The front ring of an open telescope tube stands on eight struts, which meet it in pairs. At the same four places, a screw holds a vane that carries the secondary mirror. This part ties ring, struts and vane screw together.

Datum: the ring's lower outer edge, at the middle of the joint.
- The ring is square aluminium tube, 65 x 65 x 4 mm, bent to 946 mm outside diameter.
- Two M10 screws come down through the ring's lower wall into the strut ends, 28 mm inward and 65 mm to each side. Each strut end has a flat of about 23 mm.
- One M10 screw passes radially through the ring, 32.5 mm above the datum, under a 30 mm washer. A 16 mm sleeve round it, flush with the ring's outside, keeps it from crushing the hollow ring.
- Each strut pushes or pulls with up to 400 N.
- Light passes 73 mm inward of the datum; stay out of it.

48 a year, for outdoor use.

The screws clamp this part on two faces at right angles, below the ring and outside it, so an angle section fits the job as bought. I take 65 x 65 x 6 mm in 6063 aluminium, the same metal family as the ring, and saw it to 180 mm.

The lower leg lies flat under the ring and takes both strut screws in 11 mm holes. Each strut's 400 N passes straight through leg and ring wall, so the leg is clamped and hardly bent. The length leaves 25 mm from each screw to the end.

The upright leg stands against the outside of the ring and gives the washer a flat seat in place of a curved one. It touches the ring only at its middle, exactly where the vane's screw passes, and there the sleeve takes the screw's pull.

The lower leg ends 59 mm inward of the datum, 14 mm short of the light. Sawing and three drilled holes complete the part.

The part in CadQuery (millimetres):

```python
"""Ring cleat.

The origin is the angle's outer corner, 6 mm outside and 6 mm below the brief's datum; x runs inward and z up.
The screws are first placed from the telescope's axis, then brought into this frame.
"""

import cadquery as cq

CLEARANCE = {3: 3.4, 4: 4.5, 5: 5.5, 6: 6.6, 8: 9, 10: 11, 12: 13.5, 16: 17.5}  # ISO 273 medium

RING_D = 946
RING_W = 65
RING_Z = 1122
CLEAT_T = 6
CLEAT_L = 180
HEAD_BALL = cq.Vector(445, 65)
SPIDER_Z = RING_Z + RING_W / 2
CLEAT = cq.Vector(RING_D / 2 + CLEAT_T, 0, RING_Z - CLEAT_T)

ring_screw_x = CLEAT.x - HEAD_BALL.x
vane_screw_z = SPIDER_Z - CLEAT.z

ring_holes = (
    cq.Workplane("XY", origin=(0, 0, -1))
    .pushPoints([(ring_screw_x, y) for y in (HEAD_BALL.y, -HEAD_BALL.y)])
    .circle(CLEARANCE[10] / 2)
    .extrude(CLEAT_T + 2)
)
vane_hole = (
    cq.Workplane("YZ", origin=(-1, 0, vane_screw_z))
    .circle(CLEARANCE[10] / 2)
    .extrude(CLEAT_T + 2)
)

cleat = (
    cq.Workplane("XZ")
    .polyline([
        (0, 0),
        (RING_W, 0),
        (RING_W, CLEAT_T),
        (CLEAT_T, CLEAT_T),
        (CLEAT_T, RING_W),
        (0, RING_W),
    ])
    .close()
    .extrude(CLEAT_L / 2, both=True)
    .cut(ring_holes)
    .cut(vane_hole)
)

result = cleat
```
